On the side of a robot's elbow a dished cover protects a connector block. Between cover and casting we need a plate that carries the block and stays put when the cover comes off for service.

Positions are (forward, up) from the elbow axis. The cover's rim has its corners at (48, 82), (48, 270), (172, 270) and (172, 118), rounded to 32. Its four M4 screws go into the casting at (55, 154), (55, 232), (165, 154) and (165, 232). The casting's face ends at 121 up, so the cover hangs below it. Its window runs from 64 to 156 forward and 137 to 255 up, and leads into a motor's bay that is open to the air.

The block covers 66 to 154 forward and 126 to 222 up. Its feet take M3 screws at (136, 152) and (136, 212). Cables enter its back, and leads return inwards over its top. Dust must stay out.

Below 121 mm there is no casting behind the cover, so the plate takes the cover's full outline and closes that overhang, up to 28 mm deep. It is cut from 3 mm DC01 by laser, which follows the odd outline without tooling, and is tumbled and painted.

There are two windows. The lower one, 40 × 74 mm, lies behind the block for the incoming cables, and the block overlaps it by at least 4 mm all round. The upper one, 46 × 32 mm, lies above the block for the leads going back. The rest of the casting's window is covered, which leaves solid sheet for the block's feet. Two M3 threads there have six turns each.

The plate alone does not keep dust out. From the motor's bay it would still get in through the 46 × 32 mm above the block. Before the cover goes on, a 50 × 36 mm piece of soft closed-cell foam, 15 mm thick, is pressed into that window. Slits from the foam's lower edge let it slip over the eight leads while they are plugged in. The model does not have this foam yet. One tall window for cables and leads would give the foam no lower edge to press on, and would leave a 2 mm slit beside the block.

The cover's four screws pass through 4.5 mm holes. Two more M4 screws, at (58, 193) and (162, 193), hold only the plate, so block and wiring stay in place with the cover off.

The model, in build123d:

```python
"""Junction plate. From the elbow axis x points back and y up, so positions forward are negative; the block sits on z = 0, and the face z = 3 lies on the casting."""

from collections import namedtuple
from build123d import *

RIGHT = (1, 0, 0)  # RIGHT, BACK and UP only name x, y and z here, not ways on the robot
BACK = (0, 1, 0)
UP = (0, 0, 1)
PITCH = {3: 0.5, 4: 0.7, 5: 0.8, 6: 1.0, 8: 1.25, 10: 1.5, 12: 1.75, 16: 2.0}
CLEARANCE = {3: 3.4, 4: 4.5, 5: 5.5, 6: 6.6, 8: 9, 10: 11, 16: 18}
Holes = namedtuple("Holes", "points out d depth tap sink", defaults=(False, None))


def moved(point, way, by):
    return tuple(p + w * by for p, w in zip(point, way))


def spread(at, out, offsets):
    """Points on the face through `at`; offsets count along the two other axes, in their order."""
    u, v = [axis for axis, part in zip((RIGHT, BACK, UP), out) if not part]
    return [moved(moved(at, u, a), v, b) for a, b in offsets]


def oblong(u0, u1, v0, v1, radius):
    return [(u0, v0, radius), (u1, v0, radius), (u1, v1, radius), (u0, v1, radius)]


JUNCTION_WINDOWS = [oblong(-110, -70, 138, 212, 6), oblong(-110, -64, 222, 254, 6)]  # the block shuts the lower one; foam round the leads fills the upper one
JUNCTION_SHEET = 3
JUNCTION_FEET = [(-136, 152), (-136, 212)]
JUNCTION_PLATE_SCREWS = [(-162, 193), (-58, 193)]  # they hold the plate while the cover is off
JUNCTION_COVER = [(-172, 118, 32), (-48, 82, 32), (-48, 270, 32), (-172, 270, 32)]  # x, y, radius
JUNCTION_SCREWS = [(-165, 154), (-165, 232), (-55, 232), (-55, 154)]
JUNCTION_TAPS = Holes(spread((0, 0, JUNCTION_SHEET), UP, JUNCTION_FEET), UP, 3, JUNCTION_SHEET, True)


def face_at(at, out):
    """The plane through a point that looks along `out`."""
    return Plane(at, x_dir=UP if out[0] and out[1] else BACK if out[0] else RIGHT, z_dir=out)


def outline(points, plane=Plane.XY, inset=0):
    """A sketch through corners (u, v) or (u, v, radius), drawn in by `inset` all round."""
    if sum(a[0] * b[1] - a[1] * b[0] for a, b in zip(points, points[1:] + points[:1])) < 0:
        points = points[::-1]
    with BuildSketch(plane) as sketch:
        Polygon(*[p[:2] for p in points], align=None)
        for u, v, radius in (p for p in points if len(p) == 3 and p[2]):
            fillet(sketch.vertices().sort_by_distance((u, v, 0))[0], radius)
        if inset:
            offset(amount=-inset)
    return sketch.sketch


def discs(points, out, d):
    with BuildSketch(*[face_at(p, out) for p in points]) as sketch:
        Circle(d / 2)
    return sketch.sketch


def drill(*patterns):
    for holes in patterns:
        if holes.sink:
            extrude(discs(holes.points, holes.out, holes.sink[0]), holes.sink[1], mode=Mode.SUBTRACT)
        extrude(discs(holes.points, holes.out, holes.d), -holes.depth, mode=Mode.SUBTRACT)
        if holes.tap:
            extrude(discs(holes.points, holes.out, holes.d - PITCH[holes.d]), -holes.depth - 2 * PITCH[holes.d], mode=Mode.SUBTRACT)


with BuildPart() as plate:
    extrude(outline(JUNCTION_COVER), JUNCTION_SHEET)
    for window in JUNCTION_WINDOWS:
        extrude(outline(window), JUNCTION_SHEET, mode=Mode.SUBTRACT)
    with Locations(*JUNCTION_SCREWS, *JUNCTION_PLATE_SCREWS):
        Hole(CLEARANCE[4] / 2)
    drill(JUNCTION_TAPS)

result = plate.part
```
